- Innermost drive shaft through a robot's forearm: a gear wheel at the rear turns a bevel gear at the front.
- Datum: rear end, mm.
- Wheel: 15 mm bore, X 0 to 19. Bevel: 15 mm bore, X 1,081 to 1,094.35, where its face ends. Each has a 5 × 5 × 12 key and is held by an M5 end screw.
- Ball bearings, 15 mm bore: X 20 to 27, 626 to 631 and 1,073 to 1,080. The front one holds the shaft lengthwise, through a 1 mm shim; the rear one must keep its place on the shaft.
- Runs inside a tube of 17 mm bore, which turns separately.
- Up to 3,100 rpm; 16 N m at the motor's peak.
- All rings are slid on by hand.
- Dry or lightly greased; 400 a year.

A shaft over a metre long that must take sliding rings anywhere wants one diameter. I use 42CrMo4 bar that comes ready ground, 0.03 mm under 15, saw it 2 mm over length and face the ends to 1,094.35 mm. The whole length then needs no grinding.

Solid bar leaves 1 mm all round in the 17 mm tube. The longest span is 605 mm between bearing middles, and a 15 mm steel bar whirls there at about 5,000 rpm, above the 3,100 it runs at.

Keyseats 3 mm deep lie at both ends, with an M5 thread 12 deep in each end face. Beside a keyseat a 12 mm round is left, which 16 N m loads to roughly 50 MPa.

Two grooves, 14.4 mm across, take snap rings: one just ahead of the rear bearing, one behind the shim of the front bearing. They replace shoulders, which would stop rings from sliding past.

CAD program (CadQuery, mm):

```python
"""T shaft. It is built along Z with its rear end at 0, so the brief's X is Z here.

FOREARM_LENGTH, WHEEL_X, T_BEARING_X and the ends in T_SHAFT count from a point 116 mm behind that end.
"""

import cadquery as cq

FOREARM_LENGTH = 1225
SLIDE = 0.03  # off a ground shaft on which hubs and rings slide
PITCH = {5: 0.8}
KEY_15 = {"w": 5, "length": 12, "sunk": 3}  # DIN 6885: depth in the shaft
BEARINGS = {"6902": (15, 28, 7)}
SNAPS = {"SW15": {"seat": 15, "groove": 14.4, "t": 1.2}}  # flat snap rings, SW on a shaft
SNAP_PLAY = 0.1
WHEEL_X = {"T": 116}
T_BEARING_X = 136
SHIM = 1
MITRE_BACK = 28
T_SHAFT = (15 - SLIDE, 0, WHEEL_X["T"], FOREARM_LENGTH - 14.65)


def snap_groove(name, face, side):
    """(diameter, from, to) of the groove for a ring that bears on a face from one side."""
    return SNAPS[name]["groove"], *sorted((face, face + side * (SNAPS[name]["t"] + SNAP_PLAY)))


def cut_grooves(body, *snaps):
    """Each is (ring, face, side)."""
    for snap in snaps:
        d, start, end = snap_groove(*snap)
        groove = cq.Workplane("XY", origin=(0, 0, start)).circle(SNAPS[snap[0]]["seat"] - d / 2).circle(d / 2).extrude(end - start)
        body = body.cut(groove)
    return body


def shaft_length(shaft):
    return shaft[3] - shaft[2]


def end_thread(body, end, d=5, depth=12):
    return body.faces(end).workplane(origin=(0, 0, 0)).cboreHole(d - PITCH[d], d, depth, depth + 3 * PITCH[d])


T_FRONT_BEARING = (-MITRE_BACK - SHIM - BEARINGS["6902"][2], -MITRE_BACK - SHIM)
T_SHAFT_SNAPS = ("SW15", T_BEARING_X + BEARINGS["6902"][2] - T_SHAFT[2], 1), ("SW15", FOREARM_LENGTH + T_FRONT_BEARING[0] - SHIM - T_SHAFT[2], -1)

d, length = T_SHAFT[0], shaft_length(T_SHAFT)
key = KEY_15
inset = key["length"] / 2 + 0.7
middles = (inset, length - inset)

# This shaft has a 0.3 mm chamfer at each end
bar = cq.Workplane("XY").circle(d / 2).extrude(length).faces("<Z or >Z").edges().chamfer(0.3)

keyseats = (
    cq.Workplane("YZ", origin=(d / 2 - key["sunk"], 0, 0))
    .pushPoints([(0, middle) for middle in middles])
    .slot2D(key["length"], key["w"], 90)
    .extrude(key["sunk"] + 0.1)
)
bar = bar.cut(keyseats)
bar = cut_grooves(bar, *T_SHAFT_SNAPS)
bar = end_thread(bar, "<Z")
bar = end_thread(bar, ">Z")

result = bar
```
